The outer arm of a small robot carries one post on its underside, which meets two posts on the inner arm at the ends of the elbow's swing. Those two are made to bend in a crash; this one has to stay straight.
- Datum: the outer arm's underside, z down.
- Seat in the casting: bore 18 mm, 8 deep, then M12 to 22.
- The inner arm's top is at z = 14.
- Carries a urethane sleeve: bore 12.5, outside 21, length 11.5 mm, from z = 0. It must stay on in use and be renewable.
- Worst load: 12 kN sideways at about z = 12, with the sleeve crushed.
- Only the lower end can be reached with a tool, and only with the outer arm taken off: at every angle of the elbow the post stands over the inner arm. The sleeve is renewed then too.
- 600 a year, in a dry hall.

The blow lands near the tip, so the root decides. Twelve kilonewtons at 12 mm make 144 N m. The sleeve's bore allows a core of 13 mm, and 144,000 / 216 mm³ is 667 MPa. Structural steel would bend, so I take 42CrMo4, quenched and tempered to a yield of about 750 MPa. That margin is thin, and the seat is shallow, so both need a crash test.

Spigot, core and stud are turned in one piece, with no joint at the loaded root. The 18 mm spigot fills the bore and takes the side force; the M12 stud pulls it down. A relief behind the spigot lets the thread run out.

The core stretches the sleeve by half a millimetre, and a 14.4 mm lip, 1 mm thick, keeps it on. The tip stands at 12.5, 1.5 mm clear of the inner arm.

A 6 mm hexagon socket is broached in the tip. Its hole is 7.5 mm deep and stops 5 mm short of the root, where the bending is greatest.

The part in CadQuery (millimetres):

```python
"""Elbow buffer post."""

import math
import cadquery as cq

LEAD_IN = 0.5  # chamfer of bores and spigots
PILOT_PLAY = 0.04
POST_CORE, POST_HEAD, POST_H, POST_EDGE, POST_SPIGOT = 13, 14.4, 12.5, 0.5, 8
STOP_LIP = 1
STOP_SPIGOT = 18
STOP_M = 12
STOP_STUD_L = 14
STOP_RELIEF = (9.4, 2.7)
STOP_KEY, STOP_KEY_HOLE = 6, (6.2, 7.5)  # hexagon socket, as deep as wide, and the hole that it is broached in

stop_root = POST_SPIGOT + STOP_STUD_L
stop_thread_end = -POST_SPIGOT - STOP_RELIEF[1]
r = (STOP_SPIGOT - PILOT_PLAY) / 2

# half section (radius, z), from the stud's tip to the top of the head
section = [
    (0, -stop_root),
    (STOP_M / 2 - 1.1, -stop_root),
    (STOP_M / 2, 1.1 - stop_root),
    (STOP_M / 2, stop_thread_end),
    (STOP_RELIEF[0] / 2, stop_thread_end),
    (STOP_RELIEF[0] / 2, -POST_SPIGOT),
    (r - LEAD_IN, -POST_SPIGOT),
    (r, LEAD_IN - POST_SPIGOT),
    (r, 0),
    (POST_CORE / 2, 0),
    (POST_CORE / 2, POST_H - STOP_LIP),
    (POST_HEAD / 2, POST_H - STOP_LIP),
    (POST_HEAD / 2, POST_H),
    (0, POST_H),
]

stop = (
    cq.Workplane("XZ")
    .polyline(section)
    .close()
    .revolve(360, (0, 0, 0), (0, 1, 0))
    .edges(">Z")
    .fillet(POST_EDGE)
)

hole = cq.Workplane("XY", origin=(0, 0, POST_H)).circle(STOP_KEY_HOLE[0] / 2).extrude(-STOP_KEY_HOLE[1])
socket = (
    cq.Workplane("XY", origin=(0, 0, POST_H))
    .polygon(6, STOP_KEY / math.cos(math.pi / 6))
    .extrude(-STOP_KEY)
)

result = stop.cut(hole).cut(socket)
```
